On the right of a robot's forearm, the cables to the hand make a turn round the wrist joint, and a removable cover must protect them from dust and splashes to IP54. With the wrist axis as origin, x forward and y up, the casting has a flat land 9 mm wide inside an outline of two 50 mm radii about (0, 0) and (−148, 0) joined by straight lines, with M3 threads at (35.5, ±29), (−42, ±46), (−110, ±46) and (−181.5, ±31.5), and a 1.5 mm foam gasket that seals when squeezed to 1 mm. Cables rise 9 mm above the land as far as 40 mm from the centre line, a clamp on that line at x = −71 rises 11 mm, and plugs within 13 mm of it rise 12 mm from x = −132 to −96; plan for 1,000 a year.

The cables fill most of the width, so a shallow cone would touch them near the edge. I let the cover rise steeply at the rim and flatten toward the crown: halfway across its 22 mm sloping band it already has about four fifths of its height. The full swell is 18 mm, which puts the ceiling 16 mm above the land, 4 mm over the plugs.

At this volume a moulded PC-ABS shell pays, with a 3 mm wall. It measures 247 × 99 mm, 0.3 mm inside the casting's edge all round.

Eight M3 screws hold it. Each clamps through a foot 1 mm high that rests on the land in a notch of the gasket, so the foam is squeezed by a third however hard the screw is driven. The heads sit in wells, open toward the rim and drafted by 1.3°, that need no slides in the mould.

CAD program (build123d, mm):

```python
"""Forearm cover."""

import functools
import math
from typing import NamedTuple
from build123d import *

J2_HEIGHT = 365
J2_OFFSET = 30  # forward of J1
ARM_LENGTH = 450
DRAFT = math.tan(math.radians(1.3))
SEAM = 1
PITCH = {3: 0.5, 4: 0.7, 5: 0.8, 6: 1, 8: 1.25, 10: 1, 16: 1.5}  # M10 and M16 are fine threads of fittings
CLEARANCE = {3: 3.4, 4: 4.5, 5: 5.5, 6: 6.6, 8: 9, 12: 13.5}
HEAD = {3: 5.5, 4: 7, 5: 8.5, 6: 10, 8: 13}  # ISO 4762
CHEEK_R = 80
CHEEK = [(J2_OFFSET, J2_HEIGHT, CHEEK_R), (-24, 330, 58), (-27, 266, 58), (-42, 217, 30), (42, 239, 52)]
CHEEK_CROWN = [(J2_OFFSET, J2_HEIGHT, 48), (2, 340, 32), (2, 328, 31), (4, 316, 20), (34, 326, 30)]
ARM_DEPTH = 64
FORK_LOW = 229
FORK_CORNER = 50
PRONG = [(0, ARM_LENGTH, ARM_DEPTH), (FORK_CORNER - ARM_DEPTH, FORK_LOW + FORK_CORNER, FORK_CORNER), (ARM_DEPTH - FORK_CORNER, FORK_LOW + FORK_CORNER, FORK_CORNER)]
PRONG_CROWN = [(0, ARM_LENGTH, 36), (-10, 283, 26), (10, 283, 26)]
ELBOW = [(0, -45, 150), (-44.5, 69, 30), (-36.5, -30, 38), (0, 57, 130), (36.5, -30, 38), (44.5, 69, 30)]  # x, z, radius
ELBOW_CROWN = [(0, -34, 120), (-35, 59, 22), (-33, -26, 24), (0, 44, 100), (33, -26, 24), (35, 59, 22)]
WRIST_PRONG = [(0, 0, 50), (-148, 0, 50)]
WRIST_PRONG_CROWN, BELT_CROWN = [(0, 0, 28), (-138, 0, 28)], [(0, 0, 18), (-124, 0, 18)]


class Cover(NamedTuple):
    """A moulded cover. Its rim lies on z = 0, and it swells up to its crown."""
    rim: list
    crown: list
    depth: float
    edge: float  # width of the sloping band
    swell: list  # share of the way to the crown, share of the depth
    land: float  # width of the casting's rim
    screw: int
    near: list  # the screws stand next to these places, each in a boss that widens the land inward
    vent: tuple = None


def mirrored(circles):
    return [(-u, v, r) for u, v, r in reversed(circles)]


COVER_WALL, WELL_FLOOR, COVER_INSET = 3, 3, 0.3
SCREW_EDGE = {3: 4, 4: 4.5}
GATE_FLAT = (4, 1.5)  # on the rim of each cover
VENT_THREAD, VENT_LENGTH = 6, 12
ROUND_SWELL = [(0, 0), (0.015, 0.14), (0.08, 0.33), (0.22, 0.56), (0.43, 0.77), (0.7, 0.92), (1, 1)]
FACET_SWELL = [(0, 0), (0.02, 0.17), (0.12, 0.36), (0.3, 0.54), (0.52, 0.71), (0.76, 0.87), (1, 1)]
DEEP_SWELL = [(0, 0), (0.07, 0.13), (0.2, 0.28), (0.39, 0.45), (0.49, 0.68), (0.58, 0.88), (0.74, 0.98), (1, 1)]
SHOULDER_COVER = Cover(mirrored(CHEEK), mirrored(CHEEK_CROWN), 18, 32, ROUND_SWELL, 8, 3, [(-2, 435), (51, 386), (79, 306), (79, 235), (20, 191), (-66, 202), (-94, 290), (-104, 385), (-54, 437)], (-J2_OFFSET, 390))
ARM_COVER = Cover(PRONG, PRONG_CROWN, 18, 28, ROUND_SWELL, 8, 3, [(s * u, v) for s in (1, -1) for u, v in [(28, 503), (60, 446), (60, 381), (60, 314), (49, 250)]], (0, ARM_LENGTH + 8))
ELBOW_COVER = Cover(ELBOW, ELBOW_CROWN, 21, 17, FACET_SWELL, 8, 4, [(0, 101), (0, -69), *[(s * u, v) for s in (1, -1) for u, v in [(65, 85), (70, 14), (55, -58)]]])
FOREARM_COVER = Cover(WRIST_PRONG, WRIST_PRONG_CROWN, 18, 22, ROUND_SWELL, 9, 3, [(u, s * v) for s in (1, -1) for u, v in [(34, 28), (-42, 44), (-110, 44), (-180, 30)]])
BELT_COVER = FOREARM_COVER._replace(crown=BELT_CROWN, depth=37, edge=32, swell=DEEP_SWELL)  # over the pulleys of J5
COVERS = {"Shoulder": SHOULDER_COVER, "Arm": ARM_COVER, "Elbow": ELBOW_COVER, "Forearm": FOREARM_COVER, "Belt": BELT_COVER}


def top(z, x=0, y=0):
    return Plane((x, y, z))


def moved(plane, u=0, v=0, w=0):
    return Plane(plane.from_local_coords((u, v, w)), plane.x_dir, plane.z_dir)


def turned(plane, angle):
    return Plane(plane.origin, plane.x_dir.rotate(Axis((0, 0, 0), plane.z_dir), angle), plane.z_dir)


def polar(r, angle, u=0, v=0):
    return u + r * math.cos(math.radians(angle)), v + r * math.sin(math.radians(angle))


def corners(u, v, at=(0, 0)):
    return [(at[0] + a * u, at[1] + b * v) for a, b in ((1, 1), (-1, 1), (-1, -1), (1, -1))]


def oblong(width, height, r, at=(0, 0)):
    return [(u, v, r) for u, v in corners(width / 2 - r, height / 2 - r, at)]


def band_arcs(circles, inset=0):
    """A taut band round circles (u, v, radius), counter-clockwise: each arc as its centre, radius and two angles."""
    leaves = [math.degrees(math.atan2(v2 - v, u2 - u) - math.acos((r - r2) / math.hypot(u2 - u, v2 - v))) for (u, v, r), (u2, v2, r2) in zip(circles, circles[1:] + circles[:1])]
    return [(u, v, r - inset, leaves[k - 1], leaves[k - 1] + (leaves[k] - leaves[k - 1]) % 360) for k, (u, v, r) in enumerate(circles)]


def band(plane, circles, inset=0):
    arcs = [[plane.from_local_coords((*polar(r, t, u, v), 0)) for t in (a, (a + b) / 2, b)] for u, v, r, a, b in band_arcs(circles, inset)]
    return Face(Wire([edge for arc, after in zip(arcs, arcs[1:] + arcs[:1]) for edge in (Edge.make_three_point_arc(*arc), Edge.make_line(arc[2], after[0]))]))


def blend(first, second, share):
    return [tuple(a + (b - a) * share for a, b in zip(p, q)) for p, q in zip(first, second)]


def on_band(circles, inset, u, v):
    """The place next to u, v that lies so far inside a band, and the way out from it."""
    ways = [(cu, cv, r, a + (b - a) * k / 90) for cu, cv, r, a, b in band_arcs(circles) for k in range(91)]
    beyond, angle = max(((u - cu) * polar(1, t)[0] + (v - cv) * polar(1, t)[1] - r, t) for cu, cv, r, t in ways)
    return *polar(-beyond - inset, angle, u, v), angle


def even(rows, count):
    """Rows at even steps, on curves that pass through the given ones and never overshoot them."""
    steps = [math.dist(a[:3], b[:3]) for a, b in zip(rows, rows[1:])]
    rates = [[(v - u) / h for u, v in zip(a, b)] for a, b, h in zip(rows, rows[1:], steps)]
    slopes = [rates[0], *([2 * p * q / (p + q) if p * q > 0 else 0 for p, q in zip(a, b)] for a, b in zip(rates, rates[1:])), rates[-1]]
    out = []
    for i in range(count):
        s, k = i * sum(steps) / (count - 1), 0
        while k < len(steps) - 1 and s > steps[k]:
            s, k = s - steps[k], k + 1
        t, h = s / steps[k], steps[k]
        out.append([(1 + 2 * t) * (1 - t) ** 2 * a + t * (1 - t) ** 2 * h * p + t * t * (3 - 2 * t) * b + t * t * (t - 1) * h * q for a, b, p, q in zip(rows[k], rows[k + 1], slopes[k], slopes[k + 1])])
    return out


def outline(plane, points):
    return Face(Wire.make_polygon([plane.from_local_coords((u, v, 0)) for u, v in points]))


def slab(plane, circles, z0, z1, inset=0, mode=Mode.ADD):
    extrude(band(plane.offset(z0), circles, inset), amount=z1 - z0, dir=plane.z_dir, mode=mode)


def rods(plane, points, d, z0, z1, mode=Mode.ADD, taper=0):
    """Round bosses or holes along the plane's z; d holds at z1, and a taper widens them toward z0."""
    starts = [moved(plane, u, v, z0) for u, v in points]
    add([Solid.make_cone(d / 2 + taper * (z1 - z0), d / 2, z1 - z0, p) if taper else Solid.make_cylinder(d / 2, z1 - z0, p) for p in starts], mode=mode)


def brick(plane, u, v, w, mode=Mode.ADD):
    add(Solid.make_box(u[1] - u[0], v[1] - v[0], w[1] - w[0], moved(plane, u[0], v[0], w[0])), mode=mode)


def revolved(plane, points):
    """A profile (radius, z), turned about the plane's z."""
    return Solid.revolve(outline(Plane(plane.origin, plane.x_dir, -plane.y_dir), points), 360, Axis(plane.origin, plane.z_dir))


def turn(plane, points, mode=Mode.ADD):
    add(revolved(plane, points), mode=mode)


class Holes(NamedTuple):
    name: str
    plane: Plane
    at: list
    d: float
    depth: float
    kind: str = "drill"  # or "tap", "ream", "spot" (flat-bottomed), "sink" (countersink)
    rise: float = 0  # metal above the plane
    through: bool = False

    def tools(self):
        r, end = self.d / 2, -self.depth
        if self.kind in ("tap", "ream") and not self.through:
            core, deeper = (r - PITCH[self.d] / 2, 3 * PITCH[self.d]) if self.kind == "tap" else (r - 0.1, 1)
            wall = [(r, self.rise), (r, end), (core, end), (core, end - deeper), (0, end - deeper)]
        else:
            wall = [(r, 0), (0, -r)] if self.kind == "sink" else [(r, self.rise), (r, end - self.through), (0, end - self.through)]
        tool = revolved(Plane.XY, [(0, self.rise), *wall])
        return [tool.moved(moved(self.plane, u, v).location) for u, v in self.at]


def machine(*features):
    add([tool for feature in features for tool in feature.tools()], mode=Mode.SUBTRACT)


def cover_screws(cover):
    return [on_band(cover.rim, SCREW_EDGE[cover.screw], u, v) for u, v in cover.near]


def swell(plane, cover, wall=0, inset=COVER_INSET):
    """Sections of a cover's outside or, with a wall, of the room under it."""
    steps, faces = even(cover.swell, 12), []
    for k, (share, rise) in enumerate(steps):
        (s0, r0), (s1, r1) = steps[max(k - 1, 0)], steps[min(k + 1, len(steps) - 1)]
        slope = math.atan2((r1 - r0) * cover.depth, (s1 - s0) * cover.edge)
        level = rise * cover.depth - wall * math.cos(slope) - (0.5 if wall and k == 0 else 0)
        faces.append(band(plane.offset(level), blend(cover.rim, cover.crown, share), inset + wall * math.sin(slope)))
    return faces


def well_r(cover):
    return HEAD[cover.screw] / 2 + 0.7


def cover_feet(cover, z0, z1, grow=0, mode=Mode.ADD):
    """Each screw clamps through a foot, which stands in a notch of the gasket."""
    for u, v, angle in cover_screws(cover):
        slab(turned(top(0, u, v), angle), oblong(12, 2 * cover.screw, 1, (5, 0)), z0, z1, -grow, mode)


def cover_gate(cover):
    """The outermost place on the rim that lies furthest from the screws; x points outward."""
    spots = [(polar(r, angle, u, v), angle) for u, v, r, a, b in band_arcs(cover.rim, COVER_INSET) for angle in (0, 90, 180, 270) if (angle - a + 1e-6) % 360 <= b - a + 2e-6]
    (u, v), angle = max(spots, key=lambda spot: min(math.dist(spot[0], p[:2]) for p in cover_screws(cover)))
    return turned(top(0, u, v), angle)


@functools.cache
def cover_outside(name):
    """A cover as a solid, with its feet and its screw wells, which are open toward the rim."""
    cover, (wide, high) = COVERS[name], GATE_FLAT
    with BuildPart() as outside:
        loft(swell(Plane.XY, cover))
        with BuildPart():
            cover_feet(cover, -SEAM, 0)
            slab(Plane.XY, cover.rim, -SEAM, 0, COVER_INSET + 0.2, Mode.INTERSECT)
        brick(cover_gate(cover), (-1.5, 0.1), (-wide / 2, wide / 2), (0, high))
        for u, v, angle in cover_screws(cover):
            well = turned(top(WELL_FLOOR, u, v), angle)
            loft([band(well.offset(w), [(0, 0, well_r(cover) + DRAFT * w), (12, 0, well_r(cover) + DRAFT * w)]) for w in (0, cover.depth)], mode=Mode.SUBTRACT)
        rods(Plane.XY, [p[:2] for p in cover_screws(cover)], CLEARANCE[cover.screw], -SEAM, WELL_FLOOR + 1, Mode.SUBTRACT)
    return outside.part


@functools.cache
def cover_room(name):
    """The room under a cover, less the bosses round its wells and its vent."""
    cover = COVERS[name]
    with BuildPart() as room:
        loft(swell(Plane.XY, cover, COVER_WALL))
        for u, v, angle in cover_screws(cover):
            boss, r = turned(top(0, u, v), angle), well_r(cover) + 2.4
            loft([band(boss.offset(w), [(0, 0, r + DRAFT * w), (12, 0, r + DRAFT * w)]) for w in (-3, cover.depth)], mode=Mode.SUBTRACT)
        if cover.vent:
            ceiling, core = top(cover.depth - COVER_WALL, *cover.vent), (VENT_THREAD - PITCH[VENT_THREAD]) / 2
            turn(ceiling, [(core - 0.1, 1), (core, COVER_WALL - VENT_LENGTH), (core + 2.8, COVER_WALL - VENT_LENGTH), (core + 3, 1)], Mode.SUBTRACT)
    return room.part


def vent_hole(cover):
    return Holes("vent", top(cover.depth, *cover.vent), [(0, 0)], VENT_THREAD, VENT_LENGTH, "tap", through=True)


name = "Forearm"
vented = False

with BuildPart() as shell:
    add(cover_outside(name))
    add(cover_room(name), mode=Mode.SUBTRACT)
    if vented:
        machine(vent_hole(COVERS[name]))

result = shell.part
```
